The turning frame links a robot's base to its shoulder. Coordinates start on the vertical swing axis at the base's mounting face: x forward, y left, z up. A gearbox with a 336 mm flange bolts on from below at z = 190, with sixteen M12 screws at 154 mm radius. A second, identical one bolts to the right side at y = −12, on a crosswise axis at x = 175, z = 495. Two motors with 95 mm spigots and four M10 screws at 88 mm radius drive them: one upright on z = 300 at x = −100, its pinion running in a 68 mm needle bearing at z = 201 to 226; the other on y = 16 at x = 271, z = 523. Cables rise along the swing axis. A 36 mm stop pin hangs at x = 205 from a pivot at z = 279 and swings 18° each way. A lug on the base pushes on its lower end, at z = 138 to 162. Just past its backward limit the arm lands on a rubber buffer, 50 mm square, which stands on a ledge of the frame at z = 378, centred on x = 10, y = −84. Peak torques are 4,880 N m about the swing axis and 6,600 N m about the shoulder. Yearly need: 1,000.

Two gearboxes at right angles, two motors and a cable way have to sit in one stiff body. Ductile iron, sand cast, gives that shape at 1,000 a year. Cores make the cable pocket, the well of the upright motor's pinion and the start of the pin's slot.

A round skirt sits on the lower gearbox and flows through a broad neck into a 384 mm disc for the shoulder. The wall between shoulder gearbox and motor is 28 mm, as their faces demand. The lower gearbox seat is milled first, and the frame is held on it while the other gearbox seat and both motor seats are milled, so the axes stay square to each other.

The lug pushes on the pin with 4,880 / 0.205 = 24 kN, and leverage about the pivot makes that some 85 kN at the slot's mouth, so the slot is milled to size after casting and its 16 mm pivot is reamed. The neck's rear edge is in tension when the arm reaches forward. A cast web with 6 and 12 mm radii fills the corner at the upright motor's seat, where a sharp crevice could start a fatigue crack.

CAD program (build123d, mm):

```python
"""Frame."""

import math
from functools import cache
from typing import NamedTuple
from build123d import *

SHOULDER_X, SHOULDER_Z = 175, 495
DRAFT = 1.5
STOCK = 3
MILLED_PLAY = 0.12  # added to the diameter of a gearbox's pilot, which is too large for the boring head
RING_GRIP = 0.01  # the needle bearing's seat is smaller than its ring by twice this
LEAD_IN = 0.5
PITCH = {3: 0.5, 4: 0.7, 5: 0.8, 6: 1, 8: 1.25, 10: 1.5, 12: 1.75, 16: 2}
PLUG_D, HEAD_PLUG_D, PLUG_PITCH = 12, 20, 1.5
PLUGS = {PLUG_D: (17, 3, 12), HEAD_PLUG_D: (25, 4, 14)}  # DIN 908: collar, its height, length of thread
MARK_D = 4  # each axis has a hole in both of its links: at zero, a pin in the one points at the other


class Reducer(NamedTuple):
    """A hollow cycloidal reducer. z runs from the case's mounting face toward the output."""
    flange_d: float
    flange_t: float
    case_d: float
    case_top: float
    spigot_d: float
    carrier_d: float
    out: float
    floor: float  # where the gear room ends
    tube_d: float
    screw: int
    case_r: float
    case_angles: tuple
    dowel_angle: float
    out_r: float
    out_count: int
    teeth: int  # of the centre gear
    ratio: int


class Motor(NamedTuple):
    """A servo motor with brake and resolver. z runs from its face along the shaft."""
    side: float
    length: float
    corner: float
    spigot_d: float
    hole_r: float
    screw: int
    flange_t: float
    shaft_d: float
    shoulder: float
    shaft_end: float
    key: float  # 0 for a plain shaft
    end_screw: int
    cover: float = 36  # what the end cover takes of the length


LARGE = Reducer(336, 20, 282, 98, 0, 244, 120, 0, 60, 12, 154, tuple(a for a in range(10, 360, 20) if a % 180 != 170), 170, 106, 24, 75, 66)
CASE_SCREW_LENGTH = 35
SWING_MOTOR = Motor(150, 290, 25, 95, 88, 10, 14, 28, 6, 53, 8, 8, 235)
SHOULDER_MOTOR = Motor(165, 195, 29, 95, 88, 10, 14, 28, 6, 53, 8, 8)
MAIN_MODULE, MAIN_PINION = 2, 25
MOTOR_WALL = 28
PINION_LENGTH, PINION_FACE, PINION_HOLE = 48, 20, 60
HOB_ROOM = {1: 11, 2: 17}  # by module: between a pinion's teeth and its journal
TUBE_LIP = 3
TUBE_SEAL = 15
TUBE_SEAL_W = 8
OUTRIGGER_SCREWS = [(-66, 42), (-32, 42)]
SWING_Z = 190  # face of the frame on reducer 1
SKIRT_R = 176
HEAD_R, HEAD_NEAR, HEAD_FAR = 192, -57, 13
SHOULDER_Y = -12  # face of the frame under reducer 2
SWING_MOTOR_Z = 300
PIN_X = 205
PIN_D = 36
PIN_MOUTH = 243
PIN_PIVOT = 279
PIN_SWING = 18
LEDGE, LEDGE_END, LEDGE_BUFFER = (-16, 37, 344, 378), -110, (10, -84)  # x from, to, z from, to
FOOT_RIB = (-90, 75, 148, 184)
SWING_NEEDLES = (55, 68, 25)
X, Y, Z = Vector(1, 0, 0), Vector(0, 1, 0), Vector(0, 0, 1)
SLOPE = math.tan(math.radians(DRAFT))


def spot(axis, level, u=0, v=0):
    """The point at a level along an axis; u and v are the other two coordinates, in the order x, y, z."""
    return Vector(level, u, v) if axis.X else Vector(u, level, v) if axis.Y else Vector(u, v, level)


def polar(r, angle, centre=(0, 0)):
    return centre[0] + r * math.cos(math.radians(angle)), centre[1] + r * math.sin(math.radians(angle))


def ring(r, angles, centre=(0, 0)):
    return [polar(r, a, centre) for a in angles]


def oblong(u0, u1, v0, v1, r=0):
    return [(u0, v0, r), (u1, v0, r), (u1, v1, r), (u0, v1, r)]


def outline(axis, level, corners):
    """A face across an axis, from corners (u, v) or (u, v, radius)."""
    points = [spot(axis, level, *c[:2]) for c in corners]
    ends, edges = [], []
    for k, (p, c) in enumerate(zip(points, corners)):
        r = c[2] if len(c) > 2 else 0
        a, b = (points[k - 1] - p).normalized(), (points[(k + 1) % len(points)] - p).normalized()
        half = math.radians(a.get_angle(b)) / 2
        ends.append((p + a * (r / math.tan(half)), p + b * (r / math.tan(half)), r and p + (a + b).normalized() * (r / math.sin(half) - r)))
    for k, (start, end, middle) in enumerate(ends):
        if (start - end).length > 1e-6:
            edges.append(Edge.make_three_point_arc(start, middle, end))
        if (end - ends[(k + 1) % len(ends)][0]).length > 1e-6:
            edges.append(Edge.make_line(end, ends[(k + 1) % len(ends)][0]))
    return Face(Wire(edges))


def inset(corners, by):
    """The same corners with every side moved inward."""
    points = [Vector(*c[:2]) for c in corners]
    hand = math.copysign(1, sum(points[k - 1].cross(p).Z for k, p in enumerate(points)))
    moved = []
    for k, (p, c) in enumerate(zip(points, corners)):
        a, b = (p - points[k - 1]).normalized(), (points[(k + 1) % len(points)] - p).normalized()
        q = p + Z.cross(a + b) * (hand * by / (1 + a.dot(b)))
        r = c[2] if len(c) > 2 else 0
        moved.append((q.X, q.Y, r and max(r - by * math.copysign(1, hand * a.cross(b).Z), 2)))
    return moved


def lofted(axis, sections, ruled=True):
    """A solid through sections (level, corners)."""
    return Solid.make_loft([outline(axis, level, corners).outer_wire() for level, corners in sections], ruled)


def prism(axis, start, end, corners, draft=0):
    if draft:
        return lofted(axis, [(start, corners), (end, inset(corners, abs(end - start) * math.tan(math.radians(draft))))])
    return Solid.extrude(outline(axis, start, corners), spot(axis, end - start))


def drum(axis, corners, centre=(0, 0)):
    """A solid of revolution from corners (radius, level) or (radius, level, rounding)."""
    solid = Solid.revolve(outline(Y, 0, corners), 360, Axis.Z)
    return Plane(spot(axis, 0, *centre), x_dir=spot(axis, 0, 1, 0), z_dir=spot(axis, 1)).location * solid


def cone(axis, start, end, r, centre=(0, 0), draft=DRAFT):
    return drum(axis, [(0, start), (r, start), (r - abs(end - start) * math.tan(math.radians(draft)), end), (0, end)], centre)


class Holes(NamedTuple):
    """Holes whose mouths lie at a level and look toward out.
    kind: drill, through, flat (flat floor), seat (finished to size, with a lead-in), plain seat, ream, ream through, tap, tap through, sink, groove."""
    out: Vector
    level: float
    at: list
    d: float
    depth: float
    kind: str = "through"
    above: float = 0  # metal that is cleared over the mouth
    rough: float = 0  # the hole that is there before
    pitch: float = 0

    def lead(self):
        return self.pitch or PITCH[self.d]

    def profile(self):
        r, top = self.d / 2, [(0, self.above), (self.d / 2, self.above)]
        if self.kind == "seat":
            top = [(0, self.above + 0.1), (r + LEAD_IN, self.above + 0.1), (r + LEAD_IN, 0), (r, -LEAD_IN)]
        if self.kind == "sink":
            return top + [(0, -r)]
        if self.kind == "drill":
            return top + [(r, -self.depth), (0, -self.depth - 0.364 * r)]
        if self.kind == "ream" and self.rough:  # reamed as deep as it is drilled
            return top + [(r, -self.depth - 1), (0, -self.depth - 1 - 0.364 * r)]
        if self.kind in ("tap", "ream"):
            core, deeper = (r - self.lead() / 2, 3 * self.lead()) if self.kind == "tap" else (r - 0.05, 1)
            return top + [(r, -self.depth), (core, -self.depth), (core, -self.depth - deeper), (0, -self.depth - deeper - 0.364 * core)]
        return top + [(r, -self.depth), (0, -self.depth)]

    def solids(self):
        tool = Solid.revolve(outline(Y, 0, self.profile()), 360, Axis.Z)
        return [facing(self.out, self.level, p) * tool for p in self.at]


class Flat(NamedTuple):
    """A milled face at a level that looks toward out: the metal within corners is taken off over a height."""
    out: Vector
    level: float
    corners: list
    height: float = STOCK + 1
    cutter: float = 50

    def solids(self):
        return [Solid.extrude(outline(self.out, self.level, self.corners), self.out * self.height)]


def facing(out, level=0, centre=(0, 0), angle=0):
    """The place of a round piece: its z along out, its x at an angle from u toward v."""
    return Plane(spot(out, level, *centre), x_dir=spot(out, 0, *polar(1, angle)), z_dir=out).location


def cut(*solids):
    add(list(solids), mode=Mode.SUBTRACT)


def machine(features):
    for out in dict.fromkeys(tuple(feature.out) for feature in features):
        cut(*[solid for feature in features if tuple(feature.out) == out for solid in feature.solids()])


def pour(casting):
    """The rough casting: its outer body less its cores."""
    body, cores = casting
    add(body)
    for core in cores:
        cut(core)


def tapped(out, level, at, d, depth):
    return Holes(out, level, at, d, depth, "tap")


def oil_port(out, level, at, depth, above=6, d=PLUG_D):
    collar, _, length = PLUGS[d]
    return [Holes(out, level, at, collar + 3, 0, "flat", above), Holes(out, level, at, d - PLUG_PITCH, depth, "drill"),
            Holes(out, level, at, d, length + 3, "tap", pitch=PLUG_PITCH, rough=d - PLUG_PITCH)]


def zero_mark(out, level, at, depth=5):
    return Holes(out, level, [at], MARK_D, depth, "drill", 1)


def apart(module, *teeth):
    return module * sum(teeth) / 2


CENTRE = [(0, 0)]
SHOULDER = (SHOULDER_X, SHOULDER_Z)
MOTOR_OFFSET, SHOULDER_MOTOR_ANGLE = apart(MAIN_MODULE, MAIN_PINION, LARGE.teeth), 16
SWING_MOTOR_AT, SHOULDER_MOTOR_AT = (-MOTOR_OFFSET, 0), polar(MOTOR_OFFSET, SHOULDER_MOTOR_ANGLE, SHOULDER)
PIN_SLOT = PIN_D / 2 / math.cos(math.radians(PIN_SWING)) + (PIN_PIVOT - PIN_MOUTH) * math.tan(math.radians(PIN_SWING))
PIVOT_D, PIVOT_LENGTH = 16, 80
CROWN_PAD_Z, CROWN_STEP, CROWN_PAD_SCREW = SHOULDER_Z + HEAD_R + 10, 4, (SHOULDER_X, -42)
FRAME_CLIP, SHOULDER_BOSS_Y = (43, 40, 605), SHOULDER_Y + MOTOR_WALL
FRAME_BOSSES = [FRAME_CLIP, *[(SHOULDER_X + x, SHOULDER_BOSS_Y, SHOULDER_Z + z) for x, z in OUTRIGGER_SCREWS]]
JUNCTION_X, JUNCTION_SCREWS = -177, [(-44, 284), (44, 284)]
SKIRT_CLIP = (-20, -140, 246)
SWING_REACH = SWING_MOTOR_Z - SWING_Z - MOTOR_WALL  # how much longer the swing pinion is than the shoulder motor's
SWING_JOURNAL = SWING_MOTOR.shoulder + PINION_LENGTH + SWING_REACH - PINION_FACE - HOB_ROOM[MAIN_MODULE]  # where it ends, from the motor's face
WELL_D, WELL_FLOOR = 72, SWING_MOTOR_Z - SWING_JOURNAL
CABLE_POCKET = [(-20, 226, 8), (122, 226, 14), (122, 292, 14), (62, 322, 20), (34, 352, 10), (-20, 352, 6)]
POCKET_BACK, POCKET_CORNER = -40, 16  # its wall toward the lower arm, and the fillet where that meets the motor's seat
NECK_WEB = [(-38, 240), (8, 240), (8, 356), (-16, 356), (-16, 344), (-4, 344, 6), (-21, 296, 12), (-38, 296)]  # x and z
WEB_SECTION = [(0, 230), (0, 360), (-55, 360), (-55, 295, 12), (-70, 293), (-70, 230)]  # y and z


def motor_holes(motor, centre):
    return ring(motor.hole_r, (45, 135, 225, 315), centre)


def motor_seat(out, level, centre, motor, hole, depth):
    return [Holes(out, level, [centre], hole, depth, "flat"), Holes(out, level, [centre], motor.spigot_d, 4, "seat", rough=hole),
            tapped(out, level, motor_holes(motor, centre), motor.screw, 14 if motor.screw == 6 else 19)]


def case_seat(out, level, centre, reducer, through=()):
    """Threads, dowel hole and tube seal for a reducer's case; through: the angles at which the threads go right through."""
    floor = level + sum(out) * reducer.floor
    return [tapped(out, level, ring(reducer.case_r, [a for a in reducer.case_angles if a not in through], centre), reducer.screw, CASE_SCREW_LENGTH - reducer.flange_t + 3),
            *[Holes(out, level, ring(reducer.case_r, through, centre), reducer.screw, MOTOR_WALL, "tap through")] * bool(through),
            Holes(out, level, ring(reducer.case_r, [reducer.dowel_angle], centre), 8, 10, "ream", rough=7.9 * (reducer is LARGE)),
            Holes(out, floor, [centre], reducer.tube_d - 2 * TUBE_LIP, 42, "flat"),
            Holes(out, floor, [centre], reducer.tube_d + TUBE_SEAL, TUBE_SEAL_W, "seat", rough=reducer.tube_d - 2 * TUBE_LIP)]


SKIRT_HOLES = Holes(-Z, SWING_Z, ring(LARGE.case_r, (50, 70, 90, 110, 130, 230, 290, 310)), 10.2, 52)  # these tap holes go right through, and the mill holds it by them
FRAME_FEATURES = [
    Flat(-Z, SWING_Z - 6, oblong(-250, 250, -250, 250), 8),
    Holes(-Z, SWING_Z - 6, CENTRE, LARGE.flange_d + MILLED_PLAY, 6, "seat"),
    *case_seat(-Z, SWING_Z, (0, 0), LARGE),
    Flat(-Z, PIN_MOUTH, oblong(PIN_X - 22, PIN_X + 70, -110, 110, 10), 22, 20),
    Flat(-Z, PIN_PIVOT + 22, oblong(PIN_X - 18.5, PIN_X + 18.5, -PIN_SLOT, PIN_SLOT, 18), PIN_PIVOT + 22 - PIN_MOUTH, 20),
    Holes(-Y, SHOULDER_Y - 12, [SHOULDER], LARGE.flange_d + MILLED_PLAY, 12, "seat", 1),
    *case_seat(-Y, SHOULDER_Y, SHOULDER, LARGE, [a for a in LARGE.case_angles if 20 < a < 220 or a > 320]),  # blind under the motor's O-ring
    Flat(-Y, HEAD_NEAR, oblong(LEDGE[0] - 25, LEDGE[1] + 25, LEDGE[3], LEDGE[3] + 25, 10), HEAD_NEAR - LEDGE_END, 20),
    tapped(Z, LEDGE[3], [LEDGE_BUFFER], 6, 11),
    zero_mark(-Y, HEAD_NEAR, (SHOULDER_X + FOOT_RIB[1] + 3, SHOULDER_Z + FOOT_RIB[2] + 16)),
    zero_mark(Y, SKIRT_R, (0, SWING_Z + 10), 2),
    Flat(Y, SHOULDER_Y + MOTOR_WALL, oblong(130, 440, 400, 680), cutter=40),
    *motor_seat(Y, SHOULDER_Y + MOTOR_WALL, SHOULDER_MOTOR_AT, SHOULDER_MOTOR, PINION_HOLE, MOTOR_WALL + 1),
    *oil_port(Y, HEAD_FAR - 1, ring(118, (100, 260), SHOULDER), 25, 20),
    *[tapped(Y, y, [(x, z)], 6, 14) for x, y, z in FRAME_BOSSES],
    Flat(Z, 262, oblong(JUNCTION_X - 25, JUNCTION_X, -120, 120, 10), 42, 20),
    Flat(Z, SKIRT_CLIP[2], oblong(-110, -30, 108, 190, 10), 8, 20),
    Flat(Z, SWING_MOTOR_Z, oblong(-230, -34.5, -120, 120, 10), 6, 20),
    Flat(Z, SKIRT_CLIP[2], oblong(-60, 20, -190, -128, 10), 8, 20),
    *motor_seat(Z, SWING_MOTOR_Z, SWING_MOTOR_AT, SWING_MOTOR, PINION_HOLE, 0)[1:],  # the pinion's well is cored, and its taper leads the bearing in
    Holes(Z, WELL_FLOOR + 32, [SWING_MOTOR_AT], SWING_NEEDLES[1] - 2 * RING_GRIP, 32, "plain seat", rough=PINION_HOLE),
    *oil_port(Z, 238, [(-38, 112)], 49, 14),
    Holes(Z, SWING_MOTOR_Z, motor_holes(SWING_MOTOR, SWING_MOTOR_AT)[::3], 22, 0, "flat", 6),
    tapped(Z, SKIRT_CLIP[2], [SKIRT_CLIP[:2]], 6, 13),
    Flat(Z, CROWN_PAD_Z, oblong(120, 230, -80, -28, 10), CROWN_STEP + 2, 20),
    tapped(Z, CROWN_PAD_Z, [CROWN_PAD_SCREW], 12, 19),
    SKIRT_HOLES,
    tapped(-X, JUNCTION_X, JUNCTION_SCREWS, 6, 11),
    Holes(X, PIN_X + PIVOT_LENGTH, [(0, PIN_PIVOT)], PIVOT_D, 1.5 * PIVOT_LENGTH, "ream")]


def waisted(u0, u1, v0, v1, r, middle=0):
    """A rounded oblong whose ends lean in, for draft, from a parting at v = middle."""
    low, high = (middle - v0) * SLOPE * 1.5, (v1 - middle) * SLOPE * 1.5
    return [(u0, middle), (u0 + low, v0, r), (u1 - low, v0, r), (u1, middle), (u1 - high, v1, r), (u0 + high, v1, r)]


def gabled(low, top, half):
    """A section (y, z) whose top and bottom lean in from a parting at y = 0."""
    lean = half * math.tan(math.radians(1.1))
    return [(0, low), (half, low + lean), (half, top - lean), (0, top), (-half, top - lean), (-half, low + lean)]


@cache
def frame_casting():
    low = SWING_Z - 6 - 2 * STOCK
    with BuildPart() as body:
        add(drum(Z, [(0, low), (SKIRT_R, low), (SKIRT_R, 230, 14), (90, 244), (0, 248)]))
        # the neck flows from the skirt into the head
        add(lofted(Z, [(222, waisted(-66, 150, -96, 104, 84)), (256, waisted(-40, 256, -68, 80, 44)), (294, waisted(-19, 284, -57, 62, 16))], False))
        add(lofted(Z, [(294, waisted(-19, 284, -57, 62, 16)), (345, waisted(-4, 311, -56, 36, 12)), (410, waisted(4, 345, -55, 11, 8))]))
        add(drum(Y, [(0, HEAD_NEAR), (HEAD_R - 1.5, HEAD_NEAR, 6), (HEAD_R, 0), (HEAD_R - 0.4, HEAD_FAR, 6), (0, HEAD_FAR)], SHOULDER))
        add(prism(Y, 0, SHOULDER_Y + MOTOR_WALL + STOCK, [(*p, 16) for p in ring(118, (45, 135, 225, 315), SHOULDER_MOTOR_AT)], DRAFT))
        add(prism(Y, 0, LEDGE_END, oblong(LEDGE[0] - 1, LEDGE[1] + 3, LEDGE[2], LEDGE[3] + STOCK + 2, 6), 1.1))
        add(lofted(Z, [(225, waisted(-174, -10, -92, 92, 60)), (275, waisted(-179, -16, -79, 79, 14)), (SWING_MOTOR_Z - 3, waisted(-179, -16, -78, 78, 14))])
            & prism(X, -200, 0, gabled(200, SWING_MOTOR_Z - 3.5, 100)))
        add(prism(Z, 290, 310, waisted(-179, -35, -77.5, 77.5, 14)) & prism(X, -200, 0, gabled(280, SWING_MOTOR_Z + 4, 100)))
        add(prism(Y, 0, -72, NECK_WEB, DRAFT) & prism(X, -40, 10, WEB_SECTION))  # blends the neck's rear edge into the motor's seat and the ledge
        add(prism(Z, SHOULDER_Z + HEAD_R - 12, CROWN_PAD_Z + 6, waisted(SHOULDER_X - 30, SHOULDER_X + 30, HEAD_NEAR + 1, HEAD_FAR - 1, 6)))
        add(prism(X, -200, 400, gabled(low + 0.2, CROWN_PAD_Z + CROWN_STEP, 180)), mode=Mode.INTERSECT)
        for x, y, z in FRAME_BOSSES:
            add(cone(Y, 0, y, 14, (x, z), 3))
        for side, x in ((1, SKIRT_CLIP[0]), (-1, -70)):
            add(prism(Y, -50 * side, side * (SKIRT_CLIP[1] - 10), oblong(x - 13, x + 13, 215, SKIRT_CLIP[2] + 5, 5), DRAFT))
        add([cone(Z, 285, SWING_MOTOR_Z + 2, 10, at, 0) for at in motor_holes(SWING_MOTOR, SWING_MOTOR_AT)[::3]])
        cut(prism(Y, 80, 1, oblong(230, 274, 292, 336, 12), 3))  # lightening pocket
        cut(prism(Y, 80, 1, oblong(-30, 34, 330, 404, 14), 3))  # way for the harness up along axis 1
        cut(drum(Y, [(0, SHOULDER_Y - STOCK), (164, SHOULDER_Y - STOCK, 3), (165, SHOULDER_Y - 12), (175, SHOULDER_Y - 12, 2), (177, -110), (0, -110)], SHOULDER))
    # cable pocket, pinion well and the slot of the stop pin
    pocket = prism(Y, POCKET_BACK, 135, CABLE_POCKET) & prism(Z, 200, 400, oblong(CABLE_POCKET[0][0], 200, POCKET_BACK, 200, POCKET_CORNER))
    pocket = pocket + prism(Y, -2, 30, oblong(70, 170, 250, 326, 10)) + prism(X, 100, 172, oblong(POCKET_BACK, 44, 240, 300, 10))
    throat, step = PINION_HOLE / 2 + 1, WELL_FLOOR + SWING_NEEDLES[2]
    well = drum(Z, [(0, low - 30), (throat, low - 30), (throat, step - 3), (WELL_D / 2, step + 5), (WELL_D / 2, SWING_MOTOR_Z + 30), (0, SWING_MOTOR_Z + 30)], SWING_MOTOR_AT)
    return body.part, [pocket, well, prism(Z, 215, PIN_PIVOT + 18, oblong(PIN_X - 15, PIN_X + 15, -23, 23, 14))]


with BuildPart() as part:
    pour(frame_casting())
    machine(FRAME_FEATURES)

result = part.part
```
